Design the back of a mains-powered bench instrument. It carries two fans and the sockets, and holds the sleeve-like outer cover. Sizes in mm; y is left from the middle seen from the front, z up from the bench.

- Fit inside the cover: 337 wide, top at z = 488.5, corner radius 14.5. Reach down to the base at z = 15.
- Cover screws: M4 at y = ±160, z = 118 and 384.
- Chassis nuts, M4: y = ±117, z = 45 and 232; y = ±70, z = 151.
- Fans 120 square, screws 105 apart, at y = 0, z = 78 and 410. They blow outward; fingers must not reach the blades.
- Snap-in mains inlet for 2 mm sheet, body 27.1 x 47.1, upright at y = 130, z = 310.
- USB-B socket at y = -35, z = 279.
- M4 earth stud at y = 140, z = 230.
- A power supply behind y = 107 to 148, z = 26 to 150 needs air.
- Indoor use to IEC 61010-1; 1,200 a year.

The mains inlet snaps into 2 mm sheet, and that sets the thickness. Galvanised steel also gives the earth stud a conducting panel, and laser cutting makes the many openings without tools.

The finger guards are cut into the panel itself, which saves two separate grilles. Each is a round field of 34 slots, 4 mm wide, with 2.5 mm bars between them and a bridge across the middle. About 6,200 of the circle's 11,300 mm² stays open, or 55%. Eight more slots of the same width feed the power supply.

The top and both sides fold inward by 20 mm to stiffen a sheet 336 mm wide and 473 mm high. That width leaves 0.5 mm to the cover on each side.

The side folds are only 230 mm long, from z = 136 to 366. The cover's nuts sit 8 mm from the panel's edge at z = 118 and 384, where a full-length bend would start right beside them.

The model, in CadQuery:

```python
"""Rear panel."""

from math import sqrt
import cadquery as cq

WIDTH, TOP, BOTTOM, CORNER = 340, 490, 12, 16
COVER_L, COVER_T, SEAM = 378, 1.5, 0.5
SHEET = 2
LEG = 20
BASE_Z = 15
DECK_Z = 260
FLANGE_Y = 117
SUPPLY_Z = 88
DUCT_Z, FAN_ZS, FAN_HOLES, GUARD_R, GUARD_W, GUARD_PITCH = 141, (78, 410), 105, 60, 4, 6.5
STANDOFF = 12
USB_Y = -35
REAR_X, MID_Z = COVER_L - COVER_T - SHEET, (TOP + BOTTOM) / 2
FRONT, UP = (-1, 0, 0), (0, 0, 1)
BOTH = (-1, 1)


def grid(y, z, dy, dz, ny=2, nz=2):
    return [(y + dy * (i - (ny - 1) / 2), z + dz * (j - (nz - 1) / 2)) for i in range(ny) for j in range(nz)]


REAR_SCREWS = [(s * FLANGE_Y, z) for s in BOTH for z in (45, 232)] + [(s * 70, DUCT_Z + 10) for s in BOTH]
COVER_SCREWS = grid(0, MID_Z, 320, 266)
FAN_SCREWS = [p for z in FAN_ZS for p in grid(0, z, FAN_HOLES, FAN_HOLES)]


def pad(w, l, r, points):
    """Rounded rectangles as thick as the sheet, at points (y, z) of the panel."""
    return (
        cq.Workplane("YZ", origin=(REAR_X, 0, 0))
        .pushPoints(points)
        .rect(w, l)
        .extrude(SHEET)
        .edges("|X")
        .fillet(r)
    )


def holes(d, points):
    return cq.Workplane("YZ", origin=(REAR_X, 0, 0)).pushPoints(points).circle(d / 2).extrude(SHEET)


def flange(body, middle, out, up, length, leg=LEG, t=SHEET):
    """Folds an edge at a radius of one thickness, with a relief at each end. middle lies on the outer corner."""
    plane = cq.Plane(origin=middle, xDir=out, normal=cq.Vector(out).cross(cq.Vector(up)))
    relief = cq.Workplane(plane).center(-1.5 * t, t / 2).rect(3 * t, t).extrude(length / 2 + t, both=True)
    fold = (
        cq.Workplane(plane)
        .moveTo(-3 * t, 0)
        .lineTo(-2 * t, 0)
        .tangentArcPoint((0, 2 * t), relative=False)
        .lineTo(0, leg)
        .lineTo(-t, leg)
        .lineTo(-t, 2 * t)
        .tangentArcPoint((-2 * t, t), relative=False)
        .lineTo(-3 * t, t)
        .close()
        .extrude(length / 2, both=True)
    )
    return body.cut(relief).union(fold)


def panel_blank(x, inward, side_length):
    """An end panel that fits inside the cover, folded inward at its top and sides."""
    w, top = WIDTH - 2 * (COVER_T + SEAM), TOP - COVER_T - SEAM
    body = pad(w, top - BASE_Z, CORNER - COVER_T - SEAM, [(0, (top + BASE_Z) / 2)])
    body = flange(body, (x, 0, top), UP, inward, 280)
    for s in BOTH:
        body = flange(body, (x, s * w / 2, MID_Z), (0, s, 0), inward, side_length)
    return body


panel = panel_blank(REAR_X + SHEET, FRONT, 230)
for k in range(-8, 9):  # finger guards
    length = round(sqrt(GUARD_R**2 - (k * GUARD_PITCH)**2))
    panel = panel.cut(pad(GUARD_W, length - GUARD_W, 1.5, [(k * GUARD_PITCH, z + s * length / 2) for z in FAN_ZS for s in BOTH]))
panel = (
    panel
    .cut(pad(GUARD_W, 60, 1.5, grid(138.5, SUPPLY_Z + 4, GUARD_PITCH, 64, 4)))  # air for the supply
    .cut(pad(27.5, 47.5, 1, [(130, 310)]))  # IEC 60320 C14
    .cut(pad(15, 14, 1, [(USB_Y, DECK_Z + STANDOFF + 7)]))  # USB-B
    .cut(holes(4.8, REAR_SCREWS))
    .cut(holes(5.5, FAN_SCREWS))
    .cut(holes(5.4, COVER_SCREWS))
    .cut(holes(4, [(140, 230)]))
)

result = panel
```
